- Works at the far side of a robot's wrist joint: it supports the swinging wrist in the fork and carries a fast cross shaft on the same axis.
- Datum: wrist centre, outward along the joint's axis.
- Wrist body: face at 25 mm, 23 mm pilot bore 5 mm deep, four M2.5 threads on a 29 mm circle. A mitre gear inside reaches 20 mm, with a 1 mm shim.
- Fork bearing: 35 × 47 × 7, from 35 to 42 mm, in a cheek with a 44 mm hole inside it. The gear opposite locates the wrist along the axis.
- Cross shaft: 6 mm, up to 6,075 rpm, on two 6 × 13 × 5 bearings with a 10 mm spacer between their inner rings. A belt pulley starts at 44 mm.
- Load: about 420 N radially at the fork bearing.
- Dry room, 400 a year.

Two sets of bearings share one axis, so every seat must run true to the others. That is a turned part, in 7075-T6.

Outside, a 23 mm spigot enters the wrist body, a 38 mm collar passes through the cheek's 44 mm hole, and a 34.98 mm seat slides in the fork bearing. The collar stops 1 mm short of that bearing, because the gear opposite sets the wrist's position.

Inside, the two small bearings sit at the ends, from 21 to 26 and from 36 to 41 mm, as far apart as the length allows. The land between them is the critical size. Their inner rings are clamped on a 10 mm spacer, so the land must also be 10 mm, with each end held in a band of 0.025 mm, or the bearings would be squeezed along their axis.

Four screws pass lengthwise through the seat's wall. On a 29 mm circle their heads stay within the 35 mm journal.

CAD program (build123d, mm):

```python
"""Wrist journal."""

import math
from typing import NamedTuple
from build123d import *

STOCK = 2  # machining stock on castings
DRAFT = 1.1
LEAD = 0.5  # lead-in chamfers
PLAY = 0.04  # comes off a pilot's diameter
PRESS = 0.02  # interference of a bearing's or a dowel's seat; the two small bearings here get half of it
SLIP = 0.02  # comes off a shaft that slides in a hub or a bearing
PITCH = {2.5: 0.45, 3: 0.5, 4: 0.7, 5: 0.8, 6: 1, 8: 1, 10: 1}  # M8 and M10 are fine threads
CLEAR = {2.5: 2.9, 3: 3.4, 4: 4.5, 5: 5.5, 6: 6.6, 8: 9}
CENTRE = [(0, 0)]


def polar(radius, angle, about=(0, 0)):
    return about[0] + radius * math.cos(math.radians(angle)), about[1] + radius * math.sin(math.radians(angle))


def ring(count, diameter, about=(0, 0), first=None):
    """A bolt circle; it straddles the first axis unless its first angle is given."""
    first = 180 / count if first is None else first
    return [polar(diameter / 2, first + 360 * k / count, about) for k in range(count)]


FOREARM_HALF = 42
WRIST_HALF = 25
WRIST_BORE = 23
WRIST_BEARING = (35, 47, 7)  # 6807
SHAFT_BEARING = (6, 13, 5)  # 686
JOURNAL_END, JOURNAL_CIRCLE = 41, 29
MITRE_BACK = 20


class Holes(NamedTuple):
    """Holes that enter from a side at a level. how: drill, tap, ream, spot (a flat seat), mill or bore;
    or rough, for a seat that a set-up from the other side brings to size, in line with its own: line."""
    what: str
    side: str
    level: float
    spots: list
    d: float
    depth: float
    how: str = "drill"
    through: bool = False
    tilt: float = 0


class Flat(NamedTuple):
    """A milled floor at a level, cleared to a height above it; without an outline, the whole side."""
    what: str
    side: str
    level: float
    outline: list = None
    height: float = 2 * STOCK + 3
    tilt: float = 0


def way(side):
    return Vector(*(float(side[0] + "1") * (side[1] == axis) for axis in "XYZ"))


def plane(axis, level):
    return {"X": Plane.YZ.offset(level), "Y": Plane.XZ.offset(-level), "Z": Plane.XY.offset(level)}[axis]


def facing(side, level, spots=CENTRE, tilt=0):
    """Places on a face, with z looking out of it."""
    face = plane(side[1], level)
    return [Rot(0, tilt, 0) * Plane(face.from_local_coords(spot), face.x_dir, way(side)).location for spot in spots]


def tangents(outline, inset=0):
    """Each circle of an outline as (centre, radius, where the outline meets it, where it leaves it)."""
    circles = [(u, v, r - inset) for u, v, r in outline]
    normals = []
    for (u0, v0, r0), (u1, v1, r1) in zip(circles, circles[1:] + circles[:1]):
        normals.append(math.degrees(math.atan2(v1 - v0, u1 - u0) - math.acos((r0 - r1) / math.hypot(u1 - u0, v1 - v0))))
    return [((u, v), r, normals[k - 1], normals[k]) for k, (u, v, r) in enumerate(circles)]


def contour(outline, inset=0):
    with BuildSketch() as sketch:
        if len(outline) == 1:
            with Locations(outline[0][:2]):
                Circle(outline[0][2] - inset)
        else:
            arcs = []
            for centre, r, start, end in tangents(outline, inset):
                turn = (end - start) % 360 if r > 0 else -((start - end) % 360)
                arcs.append([polar(r, start + turn * part, centre) for part in (0, 0.5, 1)])
            with BuildLine():
                for arc, following in zip(arcs, arcs[1:] + arcs[:1]):
                    ThreePointArc(*arc)
                    Line(arc[2], following[0])
            make_face()
    return sketch.sketch


def prism(axis, start, end, outline, draft=DRAFT, edge=0, inset=0):
    """An outline drawn along an axis; it narrows by the draft and its far edge is rounded."""
    first = plane(axis, start) * contour(outline, inset)
    with BuildPart() as body:
        if draft:
            loft([first, plane(axis, end) * contour(outline, inset + abs(end - start) * math.tan(math.radians(draft)))], ruled=True)
        else:
            extrude(first, amount=end - start, dir=way("+" + axis))
        if edge:
            fillet(body.faces().sort_by(getattr(Axis, axis))[-1 if end > start else 0].edges(), edge)
    return body.part


def corners(profile):
    """The points of a half section (radius, z, chamfer)."""
    points = []
    for before, (r, z, *broken), after in zip(profile[-1:] + profile, profile, profile[1:] + profile[:1]):
        for other in (before, after) if broken else ():
            part = broken[0] / math.dist(other[:2], (r, z))
            points.append((r + (other[0] - r) * part, z + (other[1] - z) * part))
        if not broken:
            points.append((r, z))
    return points


def turn(profile, mode=Mode.ADD):
    with BuildSketch(Plane.XZ) as section:
        Polygon(*corners(profile), align=None)
    revolve(section.sketch, Axis.Z, mode=mode)


def machine(cuts):
    """Takes milled faces, seats and holes out of the piece that is being built."""
    for cut in cuts:
        if isinstance(cut, Flat):
            top = cut.level + cut.height * float(cut.side[0] + "1")
            tool = prism(cut.side[1], cut.level, top, cut.outline or [(0, 0, 500)], draft=0)
            add(Rot(0, cut.tilt, 0) * tool, mode=Mode.SUBTRACT)
            continue
        r, depth = cut.d / 2, cut.depth
        section = [(0, 0), (r + LEAD, 0), (r, -LEAD)] if cut.how in ("bore", "rough") else [(0, 0), (r, 0)]
        section.append((r, -depth))
        if cut.how == "tap" and not cut.through:
            core, run_out = r - PITCH[cut.d] / 2, 3 * PITCH[cut.d]
            section += [(core, -depth), (core, -depth - run_out)]
            depth += run_out + 0.6 * core
        elif cut.how in ("drill", "ream") and not cut.through:
            depth += 0.6 * r
        with BuildPart() as tool:
            turn(section + [(0, -depth)])
        with Locations(*facing(cut.side, cut.level, cut.spots, cut.tilt)):
            add(tool.part, mode=Mode.SUBTRACT)


FLOAT = 1
JOURNAL_START, JOURNAL_SHOULDER = MITRE_BACK + 1, FOREARM_HALF - WRIST_BEARING[2]
JOURNAL_SEAT, JOURNAL_BORE = (WRIST_BEARING[0] - SLIP) / 2, (SHAFT_BEARING[1] - PRESS / 2) / 2
JOURNAL_LAND = (JOURNAL_START + SHAFT_BEARING[2], JOURNAL_END - SHAFT_BEARING[2])
JOURNAL_PROFILE = [
    (JOURNAL_BORE, JOURNAL_START, 0.3), ((WRIST_BORE - PLAY) / 2, JOURNAL_START, LEAD), ((WRIST_BORE - PLAY) / 2, WRIST_HALF), (19, WRIST_HALF, LEAD),
    (19, JOURNAL_SHOULDER - FLOAT), (JOURNAL_SEAT, JOURNAL_SHOULDER - FLOAT), (JOURNAL_SEAT, JOURNAL_END, LEAD), (JOURNAL_BORE, JOURNAL_END, 0.3),
    (JOURNAL_BORE, JOURNAL_LAND[1]), (5.5, JOURNAL_LAND[1]), (5.5, JOURNAL_LAND[0]), (JOURNAL_BORE, JOURNAL_LAND[0])]
JOURNAL_CUTS = [Holes("screws", "+Z", JOURNAL_END, ring(4, JOURNAL_CIRCLE), CLEAR[2.5], JOURNAL_END - WRIST_HALF, through=True)]
profile = JOURNAL_PROFILE
cuts = JOURNAL_CUTS

with BuildPart() as piece:
    turn(profile)
    machine(cuts)

result = piece.part
```
